- Upper closure of an upright vessel that receives helium returning to a compressor. All the vessel's tubes pass through it.
- The vessel's shell is 127 mm across. Its upper end has a counterbore 123 mm in diameter and 6 mm deep.
- Four vertical tubes, placed from the vessel's axis (x to the right, y to the rear): return 12.7 mm at (15, 35); suction 19.05 mm at (15, -33); bypass 9.53 mm at (-30, -15); gauge 6.35 mm at (-20, 30).
- The tubes run straight for 60 mm above the shell's end; the closure stays below their bends.
- Works at 8 bar, proof-tested at 27.5 bar. Helium and some oil inside, room air outside.
- Every joint must stay helium-tight for years.
- Yearly need: 1,500.

A flat lid of thin sheet would bend under pressure, so the closure is a dished head. It is drawn from a laser-cut blank of 2.5 mm DC01, a drawing steel, then pierced, welded to the shell and painted outside.

- **Shape:** crown radius 122.7 mm, knuckle 16 mm. At proof pressure the knuckle sees 2.75 × 120 × 1.5 / (2 × 2.5) = 99 MPa, the holes' edges roughly 2 × 2.75 × 120 / 5 = 132. Drawing thins the sheet, so the proof test has to confirm it.
- **Rim:** 122.7 mm across, it drops 6 mm into the counterbore with 0.3 mm of play. That centres the head and puts steel behind the weld seam.
- **Height:** 40 mm overall, of which 34 stand above the shell, well under the bends.
- **Holes:** each is about 0.1 mm wider than its tube, a gap that braze fills. All four lie on the crown and stay 5 mm or more inside the start of the knuckle. At least 25 mm of sheet remains between any two.

CAD program (CadQuery, mm):

```python
"""Accumulator top."""

from math import asin, cos, sin, sqrt
import cadquery as cq

BRAZE_GAP = 0.1
VESSEL_WALL = 2.5
HEAD_FLAT = 16
LARGE_D, LARGE_HEAD_H = 127, 34
HEAD_LAP, HEAD_SEAT = 6, 0.5  # each head sits in a counterbore of its shell and backs the seam: depth, shoulder
ACCUMULATOR_PORTS = {"return": (15, 35), "suction": (15, -33), "bypass": (-30, -15), "gauge": (-20, 30)}
QUARTER, THREE_EIGHTHS, HALF, THREE_QUARTERS = (6.35, 0.9, 13), (9.53, 0.9, 19), (12.7, 0.9, 25), (19.05, 1.2, 38)  # tubes: outside, wall, bend radius


def drill_size(d):
    return round(20 * d) / 20


def crown_radius(d, height):
    """Crown and knuckle radius of a dished head, the angle at which they meet, and the height of the crown's centre."""
    knuckle = round(0.13 * d)
    return d, knuckle, asin((d / 2 - knuckle) / (d - knuckle)), height - sqrt(d ** 2 - HEAD_FLAT ** 2)


def dome(d, height, less=0):
    """The solid under a dished head's outside, or so much less all round."""
    crown, knuckle, angle, centre = crown_radius(d, height)
    skirt = centre + (crown - knuckle) * cos(angle)
    meet = ((crown - less) * sin(angle), centre + (crown - less) * cos(angle))
    flat = (sqrt((crown - less) ** 2 - (height - less - centre) ** 2), height - less)
    return (
        cq.Workplane("XZ")
        .moveTo(0, height - less)
        .lineTo(0, 0)
        .lineTo(d / 2 - less, 0)
        .lineTo(d / 2 - less, skirt)
        .tangentArcPoint(meet, relative=False)
        .tangentArcPoint(flat, relative=False)
        .close()
        .revolve(360, (0, 0), (0, 1))
    )


def dished_head(d, wall, height, ports):
    """A torispherical head with a small flat, its rim on z = 0; ports are (place, hole)."""
    head = dome(d, height).cut(dome(d, height, wall))
    for place, hole in ports:
        head = head.cut(cq.Workplane("XY").pushPoints([place]).circle(hole / 2).extrude(height))
    return head


def port(tube):
    return drill_size(tube[0] + BRAZE_GAP)


LARGE_HEAD = (LARGE_D - 2 * (VESSEL_WALL - HEAD_SEAT) - 0.3, VESSEL_WALL, LARGE_HEAD_H + HEAD_LAP)

result = dished_head(
    *LARGE_HEAD,
    [(place, port(tube)) for place, tube in zip(ACCUMULATOR_PORTS.values(), (HALF, THREE_QUARTERS, THREE_EIGHTHS, QUARTER))],
)
```
